An oil-free piston pump breathes through two flap valves, one for intake and one for discharge. The same flap serves both.
- Port: 6 mm hole, 20 mm from the fixing screw's centre.
- Fixing: M3 screw through a clamp plate that covers the flap to 4 mm past the screw's centre at the intake, 5 mm at the discharge.
- Pocket in the valve plate: 9.2 mm wide round the screw and 12 mm wide round the port, its rounded end 26 mm from the screw. The pocket's narrow part must aim the flap.
- Closed load: 7.5 bar across the port. Nothing else returns the flap to its seat.
- It opens and shuts 1,725 times a minute, in damp air without oil, and should lift at the least pressure difference.
- The deburring drum ruins metal thinner than 0.2 mm.
- 20,000 a year.

A flap that is its own spring wants thin, hard, rustproof strip, so this is 301 spring steel, stamped and tumbled. Thinner lifts more easily, but the drum stops me at 0.2 mm. At that thickness the stress over the port is about 1.24 × 0.75 MPa × (3 / 0.2)² = 210 MPa.

The cost is stiffness. From the intake clamp's edge to the port's centre is 16 mm, which gives about 0.85 N/mm, so 0.03 bar across the port lifts the flap only 0.1 mm. It lies flat with no preload, so it starts to open at once.

At 9 mm wide it has 0.1 mm of play each side in the pocket, which aims it without pinching. It overlaps the port by 1.5 mm at the sides and at the tip, which ends 24.5 mm from the screw. The corners are rounded, 4 mm at the tip and 1.5 mm at the root. The screw hole is 3.2 mm.

CAD program (CadQuery, mm):

```python
"""Reed."""

import cadquery as cq

REED_T = 0.2
REED_W = 9
REED_L = 20
KEEPER_L = 8

VALVE_HOLE_D = 3.2

# the screw is at the origin
result = (
    cq.Workplane("XY", origin=(-KEEPER_L / 2, 0, 0))
    .box(KEEPER_L / 2 + REED_L + REED_W / 2, REED_W, REED_T, centered=(False, True, False))
    .edges("|Z and <X")
    .fillet(1.5)
    .edges("|Z and >X")
    .fillet(4)
    .faces(">Z")
    .workplane(origin=(0, 0, 0))
    .hole(VALVE_HOLE_D)
)
```
